Under a warehouse truck, drive wheel and castor share one rocking frame, and this is its top member. With x along the truck and y from its middle line, in mm, it rocks ±1.5° on two pivot ears at x = 45 and 383, y = 0, and carries a slewing ring on its underside at (215, 110) with a 268 mm pilot and eight M10 bolts on a 240 mm circle, through which a motor 194 mm across turns; a steering motor on top at (215, -85) with a 70 mm spigot and four M8 screws on a 90 mm square, whose gear meshes with the ring; an encoder on top with a 24 mm spigot at (132, -63), whose 16-tooth gear runs on the ring too; an M12 switch at (65, 110); and a 60 mm thick castor arm below, from x = 252 to 312 and y = -64 outward. The wheel brings 14.6 kN, the castor 5.2 kN. A wall over x 316 to 341 can serve as a stop at y = 258, 6.8 mm above; 200 a year.

Ring and steering motor must keep a 195 mm gear centre distance while the frame carries 20 kN, so both sit on one 25 mm plate of S355.

It is laser-cut, and ears and arm are welded under it. Welding pulls it out of true, so the 268 mm ring seat, 2 mm deep, and the 70 mm spigot hole are cut afterwards in one set-up, each with 0.05 mm of play. The encoder's 24 mm hole sets a mesh too, 192 mm from the ring's centre, and is reamed in the same set-up. The arm's side lies only 2 mm from the spigot hole, so its fillet weld is left out beside the hole, from y = -105 to -65; the arm's other three sides are welded in full.

The 206 mm opening gives the turning motor 6 mm all round. The section through the steering axis is the weakest: about 11,000 mm³ of modulus is left between the holes. The wheel and castor bend it with about 1.5 kN m between the ears, or 136 MPa, without counting the ring's stiffness.

The outline narrows to about 60 mm at the ears. On the far side it runs out to y = 258 under the wall, so the plate itself is the stop. The ring, motor, encoder and switch all fasten in tapped or reamed holes of this plate, and so rock together.

The part in build123d (millimetres):

```python
"""Rocker plate; z = 0 is its underside. The seats of slewing ring, steering motor and encoder are cut in one set-up, after welding."""

import math
from build123d import *

DECK_TOP, DECK_T = 420, 25
PARTITION_X = 316
PARTITION_T = 25
STEER = (215, 110)
MODULE = 3
RING_TEETH = 112
PINION_TEETH = 18
PINION = (STEER[0], STEER[1] - MODULE * (RING_TEETH + PINION_TEETH) / 2)
RING_INNER_R = 120
RING_OUTER_R = 150
STEER_BOLTS, ZERO_SWITCH = (90, 90), (STEER[0] - RING_OUTER_R, STEER[1])
RING_SEAT, RING_PILOT, MOTOR_WAY, STEER_SPIGOT, SEAT_PLAY = 268, 2, 206, 70, 0.05  # the ring's pilot and the steering motor's spigot set the mesh
FEELER_TEETH = 16
FEELER_TOOTH = 76
STEER_ENCODER = (42, 52, 24)
STEER_ENCODER_SCREWS = 54
ROCKER_FAR = 258
ROCKER_NEAR = -150
UP = (0, 0, 1)
FORE = (1, 0, 0)
FAR = (0, 1, 0)
BOTH = (-1, 1)


def facing(way, point, x_dir=None):
    """The place at a point whose z runs the given way."""
    return Location(Plane(point, x_dir=x_dir or (FAR if way[0] else FORE), z_dir=way))


def grid(pitch, centre=(0, 0)):
    return [(centre[0] + i * pitch[0] / 2, centre[1] + k * pitch[1] / 2) for i in BOTH for k in BOTH]


def circle(r, angles, centre=(0, 0)):
    return [(centre[0] + r * math.cos(math.radians(a)), centre[1] + r * math.sin(math.radians(a))) for a in angles]


def on(places, points, z=0, way=UP):
    """Places at points (x, y) and height z of each of some other places."""
    return [place * facing(way, (x, y, z)) for place in places for x, y in points]


def plan(places):
    return [(place.position.X, place.position.Y) for place in places]


def holes(d, points):
    with Locations(*points):
        Circle(d / 2, mode=Mode.SUBTRACT)


def boss(d, z0, z1, points=((0, 0),), place=Location(), mode=Mode.ADD):
    """Cylinders from z0 to z1 at points of a place."""
    with Locations(*on([place], points, (z0 + z1) / 2)):
        Cylinder(d / 2, abs(z1 - z0), mode=mode)


def bore(d, z0, z1, points=((0, 0),), place=Location()):
    boss(d, z0, z1, points, place, Mode.SUBTRACT)


RING_BOLTS = circle(RING_INNER_R, range(0, 360, 45), STEER)
ROCKER_OUTLINE = [(37, -28), (110, -28), (110, -84), (132, -95), (150, ROCKER_NEAR), (318, ROCKER_NEAR), (391, -30), (391, 30), (368, 70), (368, 160), (PARTITION_X + PARTITION_T, ROCKER_FAR), (110, ROCKER_FAR), (45, 160), (45, 60), (37, 28)]
STEER_ENCODER_AT = Pos(*STEER, DECK_TOP) * Rot(0, 0, 360 * FEELER_TOOTH / RING_TEETH) * Pos(MODULE * (RING_TEETH + FEELER_TEETH) / 2, 0)
STEER_ENCODER_HOLES = circle(STEER_ENCODER_SCREWS / 2, (45, 225))

with BuildPart() as plate:
    with BuildSketch():
        Polygon(*ROCKER_OUTLINE, align=None)
        holes(MOTOR_WAY, [STEER])
        holes(STEER_SPIGOT + SEAT_PLAY, [PINION])
        holes(10, RING_BOLTS)
        holes(8, grid(STEER_BOLTS, PINION))
        holes(12, [ZERO_SWITCH])
        holes(STEER_ENCODER[2], plan([STEER_ENCODER_AT]))
        holes(4, plan(on([STEER_ENCODER_AT], STEER_ENCODER_HOLES)))
    extrude(amount=DECK_T)
    bore(RING_SEAT + SEAT_PLAY, 0, RING_PILOT, [STEER])

result = plate.part
```
